A panel below the lockers of a delivery robot closes the space over its electronics and carries the guard tube of a side laser. Technicians take it off to reach fuses.

Datum: the tube's axis, at the plane of the cabinet's side; x along the side, z up.

- The side is open between creases at x ±187. Beyond them, facets turn back by 33° and stay flat for 93 mm.
- Threaded M5 points in the facets: 49 mm from each crease, at z −38 and +39.
- Guard tube: aluminium, 95 outside, 91.2 bore. It stands on the panel's outer face, to be joined for good, and projects 56 mm.
- The laser's body, 60 x 60 with 4 mm corner radii, passes out through the panel into the tube.
- Skin below ends at z −52; doors above start at z 53.5.
- A bed may push the tube's end sideways with 100 N.
- 400 a year.

Since the tube is welded on, the panel is aluminium too: 5052, 1.9 mm thick, like the tube's own wall (95 − 91.2 = 2 × 1.9), so both edges melt alike. It is laser cut and bent by 33° at both creases.

The hole has to let the laser through and still carry the tube. The laser measures 81.5 mm over its rounded corners and the tube's bore is 91.2 mm. At 89.2 mm the hole leaves nearly 4 mm round the laser, and the tube's whole end stands on metal.

The panel wraps 88 mm round each facet, which stays on the flat part. Four 5.5 mm holes there take the screws, so the face beside the tube has none. The bends and the wide screw spacing also resist a knock: the screws sit 27 mm behind the side's plane, so the tube's end is 85 mm out from them, and 100 N there is 8.5 N m, against screws 77 mm apart in height and some 456 mm in length. Even over the height that is only 110 N on a pair of M5 screws.

It is 99.5 mm high, with 1.5 mm to the skin below.

The part in FreeCAD (millimetres):

```python
"""Plinth panel, in the robot's axes: the origin lies on the floor at the robot's middle, x runs along the side, z up, and the panel faces -y.

The brief's datum, on the tube's axis at the plane of the side, is at (0, -227, 426).
"""

import math
import FreeCAD as App
import Part
from FreeCAD import Vector

THIN, SHEET, PLATE, HEAVY = 1.21, 1.9, 3.04, 4.76  # sheet gauges
BEND_R = {THIN: 1.5, SHEET: 2, PLATE: 4, HEAVY: 6}  # inside radius on the brake
CLEAR = {3: 3.4, 4: 4.5, 5: 5.5, 6: 6.6, 8: 9}  # ISO 273 medium
HALF, CREASE_X, FACET = 227, 187, 33
WALL_LOW = 375.5
GUARD_Z = 426
GUARD_D = 95
PLINTH_TOP, PLINTH_S, PLINTH_SCREW_S, PLINTH_SCREW_Z = 475, 88, 49, (388, 465)
SIDE_LASER_Y = -196


def sin(degrees):
    return math.sin(math.radians(degrees))


def cos(degrees):
    return math.cos(math.radians(degrees))


def tan(degrees):
    return math.tan(math.radians(degrees))


def on_facet(along, out=0.0):
    """Plan point of the front right facet: so far along from the crease, so far out from the carcass."""
    return (CREASE_X + along * cos(FACET) + out * sin(FACET), -HALF + along * sin(FACET) - out * cos(FACET))


def crease(out=0.0):
    return (CREASE_X + out * tan(FACET / 2), -HALF - out)


def flipped(points, x=1, y=1):
    return [(x * p[0], y * p[1], *p[2:]) for p in points]


def crease_edges(shape, out):
    """The upright edges at both creases, on the face that lies so far out from the carcass."""
    x, y = crease(out)
    return [
        e for e in shape.Edges
        if abs(abs(e.CenterOfMass.x) - x) < 0.01 and abs(e.CenterOfMass.y - y) < 0.01
    ]


FRONT_REAR = (1, -1)
RIGHTWARD = Vector(0, -1, 0)


def faceted(along, out):
    """The line of a panel over the right side and both its facets."""
    return [*flipped([on_facet(along, out), crease(out)], x=-1), crease(out), on_facet(along, out)]


outline = faceted(PLINTH_S, SHEET) + faceted(PLINTH_S, 0)[::-1]
points = [Vector(x, y, WALL_LOW) for x, y in outline]
section = Part.Face(Part.makePolygon(points + points[:1]))
panel = section.extrude(Vector(0, 0, PLINTH_TOP - WALL_LOW))
panel = panel.makeFillet(BEND_R[SHEET] + SHEET, crease_edges(panel, SHEET))
panel = panel.makeFillet(BEND_R[SHEET], crease_edges(panel, 0))

holes = []
screw_x, screw_y = on_facet(PLINTH_SCREW_S, SHEET - 4)
for side in FRONT_REAR:
    facet_out = Vector(side * sin(FACET), -cos(FACET), 0)
    for z in PLINTH_SCREW_Z:
        holes.append(Part.makeCylinder(CLEAR[5] / 2, 8, Vector(side * screw_x, screw_y, z), facet_out))
holes.append(Part.makeCylinder(GUARD_D / 2 - SHEET - 1, 40, Vector(0, SIDE_LASER_Y, GUARD_Z), RIGHTWARD))

result = panel.cut(holes)
Part.show(result)
```
